- Carries flux between a coil's outer shell and the rotor, as the second of two sets of five poles.
- Datum: the face where two of these yokes are welded back to back, z = 0. Poles point to +z; terminals lie toward +y.
- Shell: inside diameter 9.2 mm, outside 10 mm, inner floor at z = 4.0 mm. Its rim has a notch on each side, 1.7 mm wide, 0.45 mm deep from z = 0, centred at y = 1.5 mm.
- Shell's poles: five, from the floor down to z = 1.8 mm, one of them 9° clockwise of +y, seen from +z.
- Rotor magnet: 5 mm across; gap about 0.2 mm.
- Coil former: 3.57 mm long, between yoke and floor.
- Terminal blocks cross above y = 4.13 mm.
- Angle between pole sets to hold within half a degree.
- 400,000 a year.

The former leaves 0.43 mm for this disc, so it is 0.4 mm DC01 steel, nickel plated. A progressive die pierces the star, raises the claws and blanks the rim.

The rim is 9.2 mm across and fits the shell, which it centres. Two lugs, 1.66 mm wide, enter the notches with 0.02 mm each side: about a quarter of a degree at their radius. Both sit off centre, so the yoke fits only one way round.

Five claws stand midway between the shell's, 36° from each neighbour. They rise to z = 2.6 mm, overlap the shell's poles by 0.8 mm and taper from 1.9 to 0.6 mm. Their bore is 5.4 mm. The opening is relieved to 7.3 mm between the roots so that the bends stay clear of the rim.

A flat at y = 4.1 mm clears the terminal blocks and leaves a web of 0.45 mm.

The model, in FreeCAD:

```python
"""Inner yoke."""

import FreeCAD as App
import Part
from FreeCAD import Vector

CAN_D = 10
NOTCH_Y = 1.5
SHEET, BEND_R = 0.4, 0.2
YOKE_D = CAN_D - 2 * SHEET  # the welded pair of yokes is the spigot that centres both cups
YOKE_FLAT, LUG_W, LUG_D = 4.1, 1.66, 9.9
STATOR_BORE, RELIEF_D = 5.4, 7.3
CLAWS, CLAW_H, CLAW_ROOT, CLAW_TIP = 5, 2.6, 1.9, 0.6  # as long as the bore's own metal gives
STEP_ANGLE = 360 / (4 * CLAWS)
CUP_PHASE = STEP_ANGLE / 2  # the rear stack is the front one turned end for end, so they stand one step apart
YOKE_PHASE = -CUP_PHASE - 180 / CLAWS  # an inner yoke faces its cup, with its claws between the cup's
KNEE = SHEET + BEND_R
CLAW_FOOT = STATOR_BORE / 2 + KNEE

ORIGIN, Z_AXIS = Vector(0, 0, 0), Vector(0, 0, 1)


def prism(points, direction):
    """A closed outline, extruded."""
    return Part.Face(Part.makePolygon(points + points[:1])).extrude(direction)


def claw_ring(phase):
    """The opening in a yoke's floor, and the tapered claws that rise round it."""
    tab = Part.makeBox(RELIEF_D, CLAW_ROOT, SHEET, Vector(CLAW_FOOT, -CLAW_ROOT / 2, 0))
    tabs = [tab.rotated(ORIGIN, Z_AXIS, i * 360 / CLAWS) for i in range(CLAWS)]
    opening = Part.makeCylinder(RELIEF_D / 2, SHEET).cut(tabs).rotated(ORIGIN, Z_AXIS, 90 + phase)

    root = [
        Vector(CLAW_FOOT, -CLAW_ROOT / 2, 0),
        Vector(CLAW_FOOT, CLAW_ROOT / 2, 0),
        Vector(CLAW_FOOT, CLAW_ROOT / 2, SHEET),
        Vector(CLAW_FOOT, -CLAW_ROOT / 2, SHEET),
    ]
    bend = Part.Face(Part.makePolygon(root + root[:1])).revolve(
        Vector(CLAW_FOOT, 0, KNEE), Vector(0, 1, 0), 90
    )
    x = STATOR_BORE / 2
    claw = prism(
        [
            Vector(x, -CLAW_ROOT / 2, KNEE),
            Vector(x, CLAW_ROOT / 2, KNEE),
            Vector(x, CLAW_TIP / 2, CLAW_H),
            Vector(x, -CLAW_TIP / 2, CLAW_H),
        ],
        Vector(SHEET, 0, 0),
    ).fuse(bend)
    return opening, [claw.rotated(ORIGIN, Z_AXIS, 90 + phase + i * 360 / CLAWS) for i in range(CLAWS)]


opening, claws = claw_ring(YOKE_PHASE)
lugs = Part.makeBox(CAN_D, LUG_W, SHEET, Vector(-CAN_D / 2, NOTCH_Y - LUG_W / 2, 0)).common(
    Part.makeCylinder(LUG_D / 2, SHEET)
)
below_flat = Part.makeBox(CAN_D, CAN_D, SHEET, Vector(-CAN_D / 2, YOKE_FLAT - CAN_D, 0))
disc = Part.makeCylinder(YOKE_D / 2, SHEET).rotated(ORIGIN, Z_AXIS, 90)  # the flat takes off the seam
yoke = disc.fuse(lugs).removeSplitter().common(below_flat).cut(opening)
yoke = yoke.multiFuse(claws).removeSplitter()

result = yoke
Part.show(result)
```
